This part rides on a probe positioner's sideways slide and carries its upright slide in front. Origin: middle of the sideways slide's top, x toward the probe, z up.

- Seat: rail 17.6 mm wide; M3 screws at (-4.8, ±13). The slide ends at x 20.
- It travels ±6.25 mm in y over a 6.4 mm screw guide (y 0, z 3.5) and a crank (top z 4.4).
- The crank's 7 mm roller, z 4.7 to 7.7, pushes toward +y with 15 N. Its centre is at y 9.5 in mid-travel and wanders from x 12.9 to 15.
- Upright slide: ball rows at x 38.5, y ±10, raceways 32 mm long, 90 N preload. A 5 mm spring at x 38, 27 mm long as drawn, lifts its lug, 7 mm wide. The lug is drawn at z 2.5 to 6.5 and moves 4.5 mm down and 8.5 up. The slide's plate starts at x 42.
- Height screw's block: on top at z 9.5, screws M2.5 (30, ±8) and M3 (30.5, 0).
- Fixed parts reach x 24; the base's top is z -29.5.
- Side threads: M4 in both flanks at x 30.5, z -24 and 4.5, for a cable clip or plugs; M2.5 in the -y flank at x -11, z 4.5, for a ground screw.
- 360 a year.

One L-shaped piece links the two slides, with a single joint, at the rail. It is milled from 6061-T6 aluminium. The leg is 9 mm thick, starts 2 mm in front of the fixed parts and ends 1.5 mm above the base. The knee's 5.5 mm radius stiffens the corner and runs out at x 20.5, just ahead of the slide below.

The upright slide runs on a tongue 17.6 mm wide, with a raceway seat in each flank. Its return spring stands in a bore up the tongue's middle, and a groove above lets the lug pass.

The top is 9.5 mm thick and hollowed from below. The screw guide's room is 19.9 mm wide: 12.5 of travel, 6.4 of guide and 1 to spare. The roller pushes on the wall of its own pocket, which is flat from x 12.75 to 15.75, so the roller never climbs into a corner. Above the roller 1.5 mm of metal remains.

CAD program (CadQuery, mm):

```python
"""Positioner body. Here z starts 42 mm below the brief's origin, at the surface on which the positioner stands; x and y are the same."""

import cadquery as cq


def both(size, middle=0):
    return middle - size / 2, middle + size / 2


MATCHED = 0.005  # play of a raceway in its seat
GAP = 0.3  # between sliding plates
PITCH = {2: 0.4, 2.5: 0.45, 3: 0.5, 4: 0.7, 5: 0.8, 6: 1, 10: 1.5}  # ISO 261
CLEAR = {2: 2.4, 2.5: 2.9, 3: 3.4, 4: 4.5, 5: 5.5, 6: 6.6, 10: 11}  # ISO 273
RACE_H = 3
RACE_BACK = 2.4
WAY_GAP = 1.2
TRAVEL, BACK_TRAVEL = 12.5, 4
OVERRUN = 0.5  # what a slide can still move when its screw's shank has met the nut: a forced knob spares ball, crank and roller
NUT_SUNK = 3
SPRING_BORE = 5.4
SPRING_L = 27
LUG_T = 4
LUG_GROOVE_W = 10
BORE_PLUG_D = 5.5
BORE_PLUG_L = 3.5
SLIDE_W = 40
HALF = SLIDE_W / 2
WAY, SLIDE_RACE = 10, (32, 6, 4)  # from the middle; the raceway's length, its balls and their pitch
KEYSEAT_D, KEYSEAT_W = 6, RACE_H + MATCHED  # the cutter that leaves a seat's ends, and its width for a thumb fit
SMALL_THREAD_L = 6  # of the ground screw's hole
Y_SCREW_Z = 45.5
CRANK_X, CRANK_Y, CRANK_Z = 4.5, 9.5, 42.2
CRANK_T = 4.2
ROLLER_D = 7
ROLLER_W = 3
ROLLER_Z = 46.7
SNOUT_D = 6.4
BODY_REAR, BODY_UNDER, BODY_TOP = -19.5, 42, 51.5
LEG_REAR, LEG_FRONT, LEG_UNDER, KNEE_R = 26, 35, 14, 5.5
BODY_POCKET_R = 4.25
BODY_POCKETS = [  # x, y and roof of the rooms for the screw with its clip, the crank and the roller
    ((BODY_REAR - 5, 11), both(TRAVEL + SNOUT_D + 2 * OVERRUN), Y_SCREW_Z + SNOUT_D / 2 + GAP),
    ((CRANK_X - 6.5, HALF), (-WAY - OVERRUN, HALF - 1), CRANK_Z + CRANK_T + 0.2),
    ((CRANK_X + 4, HALF), (-WAY - OVERRUN, CRANK_Y + ROLLER_D / 2), ROLLER_Z + ROLLER_W + GAP),
]
BODY_SCREWS = [(-4.8, y) for y in both(26)]
LEG_PLUGS, LEG_THREAD_L = [((LEG_REAR + LEG_FRONT) / 2, z) for z in (18, 46.5)], 5.5
EARTH_SCREW = (-11, 46.5)  # for a ground lead; none is fitted
SERIAL_RECESS = ((-18, -14.5), both(20))
Z_WAY_X, Z_SPRING_X = 38.5, 38
Z_MID = (LEG_UNDER + BODY_TOP) / 2
PLATE_BACK = 42
Z_LUG_TOP = BODY_TOP - NUT_SUNK
Z_LUG_UNDER = Z_LUG_TOP - LUG_T
Z_BLOCK_SCREWS = [(30, y) for y in both(16)]
Z_MIDDLE_SCREW = (30.5, 0, 61)


def block(xs, ys, zs):
    return cq.Workplane("XY", origin=(xs[0], ys[0], zs[0])).box(
        xs[1] - xs[0], ys[1] - ys[0], zs[1] - zs[0], centered=False
    )


def tap(work, places, d, depth):
    """Blind threads, drilled two pitches deeper."""
    return (
        work.pushPoints(places).hole(d, depth)
        .pushPoints(places).hole(d - PITCH[d], depth + 2 * PITCH[d])
    )


body = (
    cq.Workplane("XZ")
    .moveTo(BODY_REAR, BODY_UNDER)
    .lineTo(LEG_REAR - KNEE_R, BODY_UNDER)
    .tangentArcPoint((LEG_REAR, BODY_UNDER - KNEE_R), relative=False)
    .lineTo(LEG_REAR, LEG_UNDER)
    .lineTo(LEG_FRONT, LEG_UNDER)
    .lineTo(LEG_FRONT, BODY_TOP)
    .lineTo(BODY_REAR, BODY_TOP)
    .close()
    .extrude(HALF, both=True)
    .faces("|Y").edges().chamfer(0.3)
)

# The tongue, with the closed seats of the raceways in both its flanks
body = body.union(block((LEG_FRONT, PLATE_BACK - GAP), both(2 * (WAY - WAY_GAP)), (LEG_UNDER, BODY_TOP)))
reach = KEYSEAT_D / 2 - RACE_BACK
keyseats = (
    cq.Workplane("YZ", origin=(Z_WAY_X, 0, 0))
    .pushPoints([(y, Z_MID) for y in both(2 * (WAY + reach))])
    .slot2D(SLIDE_RACE[0] + KEYSEAT_D, KEYSEAT_D, 90)
    .extrude(KEYSEAT_W / 2, both=True)
)
body = body.cut(keyseats)

lug_groove = block(
    (LEG_FRONT, PLATE_BACK), both(LUG_GROOVE_W), (Z_LUG_UNDER - BACK_TRAVEL - OVERRUN, BODY_TOP + 5)
)
body = body.cut(lug_groove.edges("|X").fillet(1.5))

# The spring bore is open at its mouth, where the spring goes in and a plug follows
body = (
    body.faces("<Z").workplane(origin=(Z_SPRING_X, 0, LEG_UNDER))
    .cboreHole(SPRING_BORE, BORE_PLUG_D, BORE_PLUG_L + 0.5, BORE_PLUG_L + SPRING_L)
)

for xs, ys, roof in BODY_POCKETS:
    body = body.cut(block(xs, ys, (BODY_UNDER, roof)).edges("|Z").fillet(BODY_POCKET_R))
body = body.cut(block(*SERIAL_RECESS, (BODY_TOP - 0.2, BODY_TOP)).edges("|Z").fillet(1))

# For ISO 10642 screws
body = (
    body.faces(">Z").workplane(origin=(0, 0, BODY_TOP))
    .pushPoints(BODY_SCREWS)
    .cskHole(CLEAR[3], 2 * 1.12 * 3, 90)
)
body = tap(body, Z_BLOCK_SCREWS, 2.5, 6.5)
body = tap(body, [Z_MIDDLE_SCREW[:2]], 3, 7.5)

for side, y in (("<Y", -HALF), (">Y", HALF)):
    flank = body.faces(side).workplane(origin=(LEG_PLUGS[0][0], y, 0))
    body = tap(flank, [(0, z) for _, z in LEG_PLUGS], 4, LEG_THREAD_L)
body = tap(body.faces("<Y").workplane(origin=(0, -HALF, 0)), [EARTH_SCREW], 2.5, SMALL_THREAD_L)

result = body
```
